The stator core of an 8-pole servo motor is a stack 86 mm long, built from one repeated sheet. The motor gives 47 N m at peak and runs at 1,771 r/min, a field of 118 Hz.

Requirements, all about the shaft's axis:
- Rotor: 82.4 mm outside, with 0.8 mm of air round it.
- Winding: twelve coils, each 96 turns of 0.9 mm wire round its own tooth, over liners 0.5 mm thick. A needle 3 mm wide lays the wire from the bore.
- Housing: aluminium, bored 145 mm ±0.02. The stack must not turn in it, also when the thermistors on the coils trip at 150 °C, with the housing at up to 140 °C.
- Keys 4 mm wide in the stacking and shrinking fixtures clock the sheets from outside.
- Field in the air gap: about 0.8 T.
- 688,000 sheets a year.

At 688,000 a year this is work for a progressive die. The sheet is M400-50A, 0.5 mm thick, so 172 make the stack; thin sheets keep eddy losses low at 118 Hz.

The bore is 84 mm. Twelve parallel teeth are 12 mm wide. Each gathers the field of a 22 mm pitch, which gives about 0.8 × 22 / 12 = 1.5 T. The flux then splits both ways, so the ring behind the slots needs at least half a tooth's width; it has 6.9 mm. The slot mouth is 3.5 mm and passes the needle. Slot corners are rounded 1 mm for the die and the liners.

The outside is 145.27 mm, for a housing shrunk over it. The loosest pair, a sheet 0.05 mm under size in a housing 0.02 mm over, has 0.20 mm. With the housing at 140 °C and the stack at about 145 °C, halfway to the coils, aluminium gains 0.193 mm on steel. The 0.007 mm left presses with about 0.17 MPa, which at a friction of 0.15 holds some 70 N m, against 47 N m at peak. This hangs on the stack being the hotter: at 140 °C throughout, nothing would be left. Four notches, 4 mm wide, take the fixtures' keys. They stand behind teeth, where the ring is deepest.

The part in FreeCAD (millimetres):

```python
"""Stator lamination."""

import math

import FreeCAD as App
import Part
from FreeCAD import Vector

QUARTERS = (0, 90, 180, 270)
STATOR_FIT = 0.27  # shrunk into the housing at 170 C; the loosest pair still holds the peak torque when the thermistors trip, with the housing at up to 140 C
STATOR_OD = 145
STATOR_BORE = 84
LAMINATION_T = 0.5
SLOTS = 12
TOOTH_W = 12
TOOTH_NECK, TOOTH_ROOT = 45.5, 63.5  # from the axis, along the tooth
SLOT_MOUTH_W, SLOT_MOUTH_X = 3.5, 43.3
SLOT_R = 1
NOTCH_W, NOTCH_DEPTH = 4, 2  # the fixtures' keys clock the sheets to each other, and the stack to the housing

ORIGIN = Vector(0, 0, 0)
AXIS = Vector(0, 0, 1)


def turn(point, angle):
    """A point of the cross-section, turned about the shaft."""
    c, s = math.cos(math.radians(angle)), math.sin(math.radians(angle))
    return (point[0] * c - point[1] * s, point[0] * s + point[1] * c)


SLOT_ANGLE = 360 / SLOTS
SLOT_SIDE = [(SLOT_MOUTH_X, -SLOT_MOUTH_W / 2), turn((TOOTH_NECK, TOOTH_W / 2), -SLOT_ANGLE / 2), turn((TOOTH_ROOT, TOOTH_W / 2), -SLOT_ANGLE / 2)]
SLOT_WALL = [*SLOT_SIDE, (TOOTH_ROOT / math.cos(math.radians(SLOT_ANGLE / 2)), 0), *[(x, -y) for x, y in SLOT_SIDE[::-1]]]


def make_slot():
    inside = STATOR_BORE / 2 - 2
    outline = [*SLOT_WALL, (inside, SLOT_MOUTH_W / 2), (inside, -SLOT_MOUTH_W / 2), SLOT_WALL[0]]
    wire = Part.makePolygon([Vector(x, y, 0) for x, y in outline])
    slot = Part.Face(wire).extrude(Vector(0, 0, LAMINATION_T))
    # the upright edges outward of the mouth
    corners = [
        e for e in slot.Edges
        if abs(e.CenterOfMass.z - LAMINATION_T / 2) < 1e-4 and e.CenterOfMass.x > SLOT_MOUTH_X + 1
    ]
    return slot.makeFillet(SLOT_R, corners)


lamination = Part.makeCylinder((STATOR_OD + STATOR_FIT) / 2, LAMINATION_T)

# the bore's seam lies in a slot mouth, so each tooth tip is one face
bore = Part.makeCylinder(STATOR_BORE / 2, LAMINATION_T)
bore.rotate(ORIGIN, AXIS, SLOT_ANGLE / 2)
lamination = lamination.cut(bore)

slot = make_slot()
lamination = lamination.cut([slot.rotated(ORIGIN, AXIS, (i + 0.5) * SLOT_ANGLE) for i in range(SLOTS)])

notch = Part.makeBox(2 * NOTCH_DEPTH, NOTCH_W, LAMINATION_T, Vector(STATOR_OD / 2 - NOTCH_DEPTH, -NOTCH_W / 2, 0))
lamination = lamination.cut([notch.rotated(ORIGIN, AXIS, angle) for angle in QUARTERS])

result = lamination.removeSplitter()
Part.show(result)
```
